A 100 W motor hangs in a 47 mm wide window of a robot's forearm wall and drives a wrist joint by a toothed belt; this piece holds the motor and lets it move 3 mm along the belt to tighten it, against a pull of up to 120 N. Measured from the motor's axis on the wall's face, the wall has M4 threads 30 mm to either side and 12 mm up and down the belt's direction. The motor is 40 mm square with a Ø30 pilot 3 mm high and holes for two M4 screws, put in from its own side, on Ø46 at 45° to the belt; its pulley begins 5 mm above the wall, and 800 pieces are needed a year.

Only 5 mm lie between wall and pulley, so the plate is 4 mm thick and leaves 1 mm free. The motor's screws thread straight into it. With so few turns of M4 I want steel threads, hence S235, laser cut, drilled and tapped, tumbled and zinc plated.

At 73 × 44 mm the plate spans the window and reaches the wall's threads on both sides. Four slots, 4.5 mm wide with 3 mm of travel along the belt, give the tightening stroke. Friction holds the setting: even at 1 kN a screw, 4 × 1,000 × 0.15 = 600 N, five times the belt's pull.

The central hole is 30.5 mm, a loose fit on the pilot, because the belt and not the plate decides where the motor ends up.

CAD program (FreeCAD, mm):

```python
"""Wrist motor plate."""

import math
import FreeCAD as App
import Part
from FreeCAD import Vector


class Ring:
    """A bolt circle."""

    def __init__(self, pcd, count, screw, start=0):
        self.pcd = pcd
        self.count = count
        self.screw = screw
        self.start = start

    @property
    def spots(self):
        return [polar(self.pcd / 2, self.start + k * 360 / self.count) for k in range(self.count)]


def polar(radius, angle, centre=(0, 0)):
    return centre[0] + radius * math.cos(math.radians(angle)), centre[1] + radius * math.sin(math.radians(angle))


def corners(u, v, centre=(0, 0)):
    return [(centre[0] + a * u, centre[1] + b * v) for a, b in ((1, 1), (-1, 1), (-1, -1), (1, -1))]


CLEAR = {3: 3.4, 4: 4.5, 5: 5.5, 6: 6.6, 8: 9, 10: 11, 12: 14}
MOTOR_100_PILOT, MOTOR_100_BOLTS = 30, Ring(46, 2, 4, 45)
MOTOR_PLATE, MOTOR_PLATE_T = (44, 73), 4
MOTOR_PLATE_SPOTS, SLOT_TRAVEL = corners(12, 30), 3


def rounded(size, radius, thickness):
    box = Part.makeBox(size[0], size[1], thickness, Vector(-size[0] / 2, -size[1] / 2, 0))
    uprights = [e for e in box.Edges if e.BoundBox.ZLength > thickness / 2]
    return box.makeFillet(radius, uprights)


def discs(d, thickness, spots=((0, 0),)):
    return [Part.makeCylinder(d / 2, thickness, Vector(x, y, 0)) for x, y in spots]


def slots(screw, spots, thickness):
    r, h = CLEAR[screw] / 2, SLOT_TRAVEL / 2
    shapes = []
    for x, y in spots:
        outline = Part.Wire([
            Part.LineSegment(Vector(x + r, y - h, 0), Vector(x + r, y + h, 0)).toShape(),
            Part.Arc(Vector(x + r, y + h, 0), Vector(x, y + h + r, 0), Vector(x - r, y + h, 0)).toShape(),
            Part.LineSegment(Vector(x - r, y + h, 0), Vector(x - r, y - h, 0)).toShape(),
            Part.Arc(Vector(x - r, y - h, 0), Vector(x, y - h - r, 0), Vector(x + r, y - h, 0)).toShape(),
        ])
        shapes.append(Part.Face(outline).extrude(Vector(0, 0, thickness)))
    return shapes


def wrist_motor_plate_blank():
    blank = rounded(MOTOR_PLATE[::-1], 4, MOTOR_PLATE_T)
    cutouts = discs(MOTOR_100_PILOT + 0.5, MOTOR_PLATE_T)
    cutouts += slots(4, [spot[::-1] for spot in MOTOR_PLATE_SPOTS], MOTOR_PLATE_T)
    return blank.cut(cutouts)


part = wrist_motor_plate_blank()
part = part.cut(discs(MOTOR_100_BOLTS.screw, MOTOR_PLATE_T, MOTOR_100_BOLTS.spots))

result = part
Part.show(result)
```
